Design the undriven side of a fork that carries a robot digit's first bending joint. It holds the joint's pivot and lets an electric lead cross. 400 a year.

Origin on the joint axis, z negative outward, mm. The fork's cross-piece ends at z = -10.25 and spans x -16.1 to -11.4, y ±9.8, with M2 threads at (-13.75, ±7.4). The pivot is 2.16 thick and reaches z = -13.75. Between the cheeks a drive, flat at z = -11, turns from -11 to 94 degrees, bending toward +y. From 9.7 mm beyond the axis it rises to z = -13.75, 19.6 wide and with R5.5 on the corners nearest the axis. Stay above z = -16.

The lead is 0.4 × 1.4, on edge, centred at z = -11.95. From the drive it loops 28 mm round the -y side of the pivot to a rubber grip near the foot (neck 1.4 long and 2.25 wide, flanges 0.6 × 3), then leaves past the foot on the -y side. A side load puts 30 N on the pivot.

The lead has to move freely inside a thin plate that also carries the pivot. I mill the cheek from 6061-T6, with all its pockets open toward the drive, so the lead is laid in and the cheek screwed down over it.

The outside is flush with the drive's raised part at z = -13.75. Over the drive the plate is 2.45 mm thick and 0.3 clear. The foot is 3.5 mm thick and takes two sunk M2 screws. The end near the drive is cut to an arc, so the raised part passes when the joint bends.

The lead's pocket leaves a 0.85 mm skin. It runs round a wedge-shaped tongue that comes in from the front and holds the pivot in a 2.2 mm hole. Between the chamfers 1.85 mm of it bears, so the pressure is 30 / (2.16 × 1.85) = 7.5 MPa. A 2 mm notch squeezes the 2.25 mm grip. Behind it, a lip in the foot turns the lead toward the back. The room between grip and lip is 1.7 mm wide and has two corners at y = 2.5. No cutter can mill them sharp, so they have a 0.8 mm radius, for a 1.5 mm cutter. The radius starts at y = 1.7; the grip's flange ends at y = 1.5 and stays clear.

CAD program (FreeCAD, mm):

```python
"""Root idler cheek."""

import math
import FreeCAD as App
import Part
from FreeCAD import Vector

LONG_LINK = 54
MIDDLE_LINK = 38.4
M2_D, M2_CLEAR, M2_RECESS = 2, 2.2, 4
LEAD_IN = 0.3
TAIL = LONG_LINK / 2
THICK = 19.6
WIDE = 27.5
STEP = 10.25
FACE = 11
PAD = WIDE / 2
FOOT = 4.7
PAD_END = TAIL - FOOT
SCREW_Y, SCREW_IN = 7.4, FOOT / 2
PIVOT_D = 2.2
PAD_FLOOR = -12.9
SLOT_WIDE = 1.7
GRIP_NOTCH = 2
GRIP_NECK = 1.4
GRIP_ROOM = 5
CHEEK_INSIDE = FACE + 0.3
CHEEK_REACH = MIDDLE_LINK - PAD_END
CHEEK_SHOULDER, CHEEK_ARC, CHEEK_TIP_R = -14, [(-7.5, 8.8), (3.3, 3), (7.8, -THICK / 2)], 2.5
CHEEK_GRIP = -12.2
LOOP_ROOM = [(CHEEK_GRIP, 12, 0), (CHEEK_GRIP, -3.5, 2), (-7, -9, 4), (2.5, -9, 4), (6, -4.5, 2), (12, -4.5, 0), (12, 12, 0)]
TONGUE_R, TONGUE_HEADING, TONGUE_ANGLE = 1.85, 135, 21  # the tongue carries the pivot from the front
GRIP_BACK = CHEEK_GRIP - GRIP_NECK
GUIDE_X, GUIDE_END, GUIDE_MOUTH = GRIP_BACK - SLOT_WIDE, -0.8, -4  # a lip in the root cheek's foot turns the lead toward the back


def rounded(corners):
    """A polygon of (x, y, radius) corners."""
    points = [Vector(x, y, 0) for x, y, _ in corners]
    bends = []
    for i, corner in enumerate(points):
        radius = corners[i][2]
        back = (points[i - 1] - corner).normalize()
        ahead = (points[(i + 1) % len(points)] - corner).normalize()
        half = back.getAngle(ahead) / 2
        setback = radius / math.tan(half)
        middle = corner + (back + ahead).normalize() * (radius / math.sin(half) - radius)
        bends.append((corner + back * setback, middle, corner + ahead * setback))
    edges = []
    for i, (start, middle, end) in enumerate(bends):
        edges.append(Part.LineSegment(bends[i - 1][2], start).toShape())
        if corners[i][2]:
            edges.append(Part.Arc(start, middle, end).toShape())
    return Part.Face(Part.Wire(edges))


def cheek_plate():
    arc = [Vector(x, y, -PAD) for x, y in CHEEK_ARC]
    side = THICK / 2
    line = Part.makePolygon([
        arc[2],
        Vector(-CHEEK_REACH, -side, -PAD),
        Vector(-CHEEK_REACH, side, -PAD),
        Vector(CHEEK_SHOULDER, side, -PAD),
        arc[0],
    ])
    outline = Part.Wire([Part.Arc(*arc).toShape()] + line.Edges)
    plate = Part.Face(outline).extrude(Vector(0, 0, PAD - STEP))
    tip = [e for e in plate.Edges if e.BoundBox.XMin > CHEEK_ARC[2][0] - 0.01]
    plate = plate.makeFillet(CHEEK_TIP_R, tip)

    inside = Part.makeBox(TAIL + CHEEK_REACH - FOOT, WIDE, CHEEK_INSIDE - STEP,
                          Vector(FOOT - CHEEK_REACH, -WIDE / 2, -CHEEK_INSIDE))
    plate = plate.cut(inside)

    # Counterbored clearance holes
    for y in (SCREW_Y, -SCREW_Y):
        mouth = Vector(SCREW_IN - CHEEK_REACH, y, -PAD)
        plate = plate.cut(Part.makeCylinder(M2_CLEAR / 2, PAD - STEP, mouth))
        plate = plate.cut(Part.makeCylinder(M2_RECESS / 2, M2_D, mouth))
    return plate


def loop_room():
    """The room in which a lead's loop moves, round a wedge whose nose is centred on the pivot."""
    heading, angle = math.radians(TONGUE_HEADING), math.radians(TONGUE_ANGLE)
    apex = -TONGUE_R / math.sin(angle)
    x, y = apex * math.cos(heading), apex * math.sin(heading)
    top = LOOP_ROOM[0][1]
    # the wedge's flanks meet the room's back and top
    back_y = y + (CHEEK_GRIP - x) * math.tan(heading + angle)
    top_x = x + (top - y) / math.tan(heading - angle)
    return rounded([(CHEEK_GRIP, back_y, 0.85), *LOOP_ROOM[1:], (top_x, top, 0), (x, y, TONGUE_R)])


def pocket(part, sketch):
    sketch = sketch.translated(Vector(0, 0, PAD_FLOOR))
    return part.cut(sketch.extrude(Vector(0, 0, -STEP - PAD_FLOOR)))


def idler_cheek(way_out):
    cheek = cheek_plate()
    cheek = cheek.cut(Part.makeCylinder(PIVOT_D / 2, PAD - CHEEK_INSIDE, Vector(0, 0, -PAD)))
    cheek = cheek.cut(Part.makeCone(PIVOT_D / 2, PIVOT_D / 2 + LEAD_IN, LEAD_IN, Vector(0, 0, -CHEEK_INSIDE - LEAD_IN)))
    # the lead loops round the back of the pivot, and leaves through a grip in the foot
    cheek = pocket(cheek, loop_room())
    notch = Part.makeBox(GRIP_NECK, GRIP_NOTCH, -STEP - PAD_FLOOR, Vector(GRIP_BACK, -GRIP_NOTCH / 2, PAD_FLOOR))
    cheek = cheek.cut(notch)
    room = GRIP_ROOM / 2  # the two corners that way_out leaves are rounded for a 1.5 mm cutter
    cheek = pocket(cheek, rounded([(GUIDE_X, -room, 0), (GRIP_BACK, -room, 0), (GRIP_BACK, room, 0.8), (GUIDE_X, room, 0.8)]))
    cheek = pocket(cheek, way_out)
    return cheek.removeSplitter()


past_lip = [(GRIP_BACK, 0, 0), (GUIDE_X, 0, 0), (GUIDE_X, GUIDE_END, 0.7), (-CHEEK_REACH, GUIDE_END, 0), (-CHEEK_REACH, GUIDE_MOUTH, 0), (GRIP_BACK, GUIDE_MOUTH, 1)]

result = idler_cheek(rounded(past_lip))
Part.show(result)
```
